In the lift of a low carrier, a torque tube swings through 60° and raises a deck. At its left end a two-armed lever passes the motion on. Sizes are from the tube's axis, in mm.

- The steel tube is 41.3 across; the lever turns with it.
- A lift link's pin, with a 15 mm shank, sits at radius 60. It brings up to 4 kN.
- A second pin of 19.95 sits at radius 60, 90° from the first. A tie rod loads it with up to 4 kN. It enters from the outside, runs on through two more plates on the same tube, steps down to 15 in the last, and must sit true in all three.
- The link's pin clamps the lever between faces 98.3 and 111 from the vehicle's centre line.
- Lowered, the link's pin lies 30 below the axis; the base plate lies 54 below it.
- Dry indoor use without lubrication; 300 a year.

The clamping faces fix the thickness at 12.7, a stock plate. I cut the lever from S355 by laser and weld it to the tube, whose hole has 0.3 mm of play for this.

The pin holes are drilled and reamed after welding. The second pin needs a 20 mm hole here, as wide as any further in, so one set-up from this side can reach all three plates in line. The link's hole is 15.

Each arm tapers from R30.6 at the tube to R18 at its pin. The R18 end leaves 6 mm to the base plate when lowered. At the tube's edge an arm sees 4 kN x 39 mm on a section 54 high, about 26 N/mm², so stiffness and weld length have ample room. A radius of 10 joins the two arms.

The model, in FreeCAD:

```python
"""Left front bell crank. The tube's axis is z; z = 0 is the inner face, 98.3 from the vehicle's centre line, and +z points outward.
The link's arm lies on +x, which dips 30 degrees below level when lowered."""

from math import asin, cos, radians, sin
import FreeCAD as App
import Part
from FreeCAD import Vector

T13 = 12.7
LEAD = 0.5
HUB_D = 41.275
LEVER = 60
BOSS_R = 18
PIN_D = 20
SHANK_D = 15


def polar(r, angle):
    return r * cos(radians(angle)), r * sin(radians(angle))


def bell_crank_outline(length, root_r, tip_r, fillet_r):
    """Bosses on the x and y axes, joined to the root by their tangents, with a fillet between the arms."""
    slant = asin((root_r - tip_r) / length)
    a, b = (root_r * sin(slant), root_r * cos(slant)), (length + tip_r * sin(slant), tip_r * cos(slant))
    m = (root_r + fillet_r) / (sin(slant) + cos(slant))  # the fillet's centre is (m, m)
    f = (m - fillet_r * sin(slant), m - fillet_r * cos(slant))
    f_mid = m - fillet_r * cos(radians(45))

    edges = [
        Part.LineSegment(Vector(a[0], -a[1], 0), Vector(b[0], -b[1], 0)),
        Part.Arc(Vector(b[0], -b[1], 0), Vector(length + tip_r, 0, 0), Vector(b[0], b[1], 0)),
        Part.LineSegment(Vector(b[0], b[1], 0), Vector(f[0], f[1], 0)),
        Part.Arc(Vector(f[0], f[1], 0), Vector(f_mid, f_mid, 0), Vector(f[1], f[0], 0)),
        Part.LineSegment(Vector(f[1], f[0], 0), Vector(b[1], b[0], 0)),
        Part.Arc(Vector(b[1], b[0], 0), Vector(0, length + tip_r, 0), Vector(-b[1], b[0], 0)),
        Part.LineSegment(Vector(-b[1], b[0], 0), Vector(-a[1], a[0], 0)),
        Part.Arc(Vector(-a[1], a[0], 0), Vector(*polar(root_r, 225), 0), Vector(a[0], -a[1], 0)),
    ]
    return Part.Face(Part.Wire([e.toShape() for e in edges]))


bores = (SHANK_D, PIN_D)
thickness = T13

angles = [90 * k for k in range(len(bores))]
outline = bell_crank_outline(LEVER, HUB_D / 2 + 10, BOSS_R, 10)
plate = outline.extrude(Vector(0, 0, thickness))
plate = plate.cut(Part.makeCylinder(HUB_D / 2 + 0.15, thickness + 2, Vector(0, 0, -1)))
for angle, bore in zip(angles, bores):
    x, y = polar(LEVER, angle)
    plate = plate.cut(Part.makeCylinder(bore / 2, thickness + 2, Vector(x, y, -1)))
    plate = plate.cut(Part.makeCone(bore / 2, bore / 2 + LEAD, LEAD, Vector(x, y, thickness - LEAD)))

result = plate
Part.show(result)
```
